A delivery robot looks ahead with two depth cameras, one in its mast and one in its body. Each looks out through a slot in a painted steel panel, 1.5 or 1.2 mm thick. We want one bracket for both, fixed inside the panel without marks on the front.

The cameras are 100 and 82 mm long, 24 mm tall and 25 mm deep, and go in from outside. Their fronts must stand 3.5 mm proud of the panel's inside face. Each has two M3 threads in its back, 45 mm apart. The USB-C plug, 12 x 6.5 mm, enters the middle of the back on one, and the underside, 8 mm from the back, on the other.

The mast is 157 mm wide inside. The heavier camera weighs 80 g, so only vibration matters. We build 240 brackets a year.

Spot welds hold a bracket without a screw head in the painted front, and that asks for thin weldable steel. The bracket is 1.5 mm DC01, laser cut and folded to a hat, then welded in and powder coated with its panel. Ordinary spot welding would dent the front, so a broad, flat copper electrode bears on that side, and the faint mark it leaves is sanded out before coating.

The hat's seat lies 21.5 mm behind the panel's inside, so a 25 mm camera stands 3.5 mm proud. Its legs are 104 mm apart inside, 2 mm more than the longer camera needs at each end. The feet bring the length to 136 mm, which fits the 157 mm mast.

The strip is 22 mm wide, less than the camera's 24 mm, and open above and below. A plug can therefore reach the camera's underside. For the other camera, a 20 x 12 mm window in the middle of the seat lets the plug through. Two 3.4 mm holes, 45 mm apart, take the M3 screws from behind.

The part in CadQuery (millimetres):

```python
"""Camera bracket. The feet lie on z = 0, the inside of the panel."""

import cadquery as cq

MAST_T = 1.5
CAMERA_SEAT = 21.5
CAMERA_PITCH = 45
MAST_CAMERA_L = 100

leg = MAST_CAMERA_L / 2 + 2
foot_end = leg + 16

# Section of the folded sheet, in x and z
section = [
    (foot_end, 0),
    (leg, 0),
    (leg, -CAMERA_SEAT),
    (-leg, -CAMERA_SEAT),
    (-leg, 0),
    (-foot_end, 0),
    (-foot_end, -MAST_T),
    (-leg - MAST_T, -MAST_T),
    (-leg - MAST_T, -CAMERA_SEAT - MAST_T),
    (leg + MAST_T, -CAMERA_SEAT - MAST_T),
    (leg + MAST_T, -MAST_T),
    (foot_end, -MAST_T),
]
bracket = cq.Workplane("XZ").polyline(section).close().extrude(22 / 2, both=True)


def in_bend(edge):
    return abs(edge.Center().x) < foot_end - 1


def on_outside(edge):
    z = edge.Center().z
    return z > -MAST_T / 2 or z < -CAMERA_SEAT - MAST_T / 2


# Inside of the bends, then the outside
bracket = (
    bracket.edges("|Y")
    .filter(lambda e: in_bend(e) and not on_outside(e))
    .fillet(MAST_T)
)
bracket = (
    bracket.edges("|Y")
    .filter(lambda e: in_bend(e) and on_outside(e))
    .fillet(2 * MAST_T)
)

# Camera screws and window
window = cq.Sketch().rect(20, 12).vertices().fillet(3)
bracket = (
    bracket.faces("<Z")
    .workplane(origin=(0, 0, 0))
    .pushPoints([(-CAMERA_PITCH / 2, 0), (CAMERA_PITCH / 2, 0)])
    .hole(3.4)
    .faces("<Z")
    .workplane(origin=(0, 0, 0))
    .placeSketch(window)
    .cutThruAll()
)

result = bracket
```
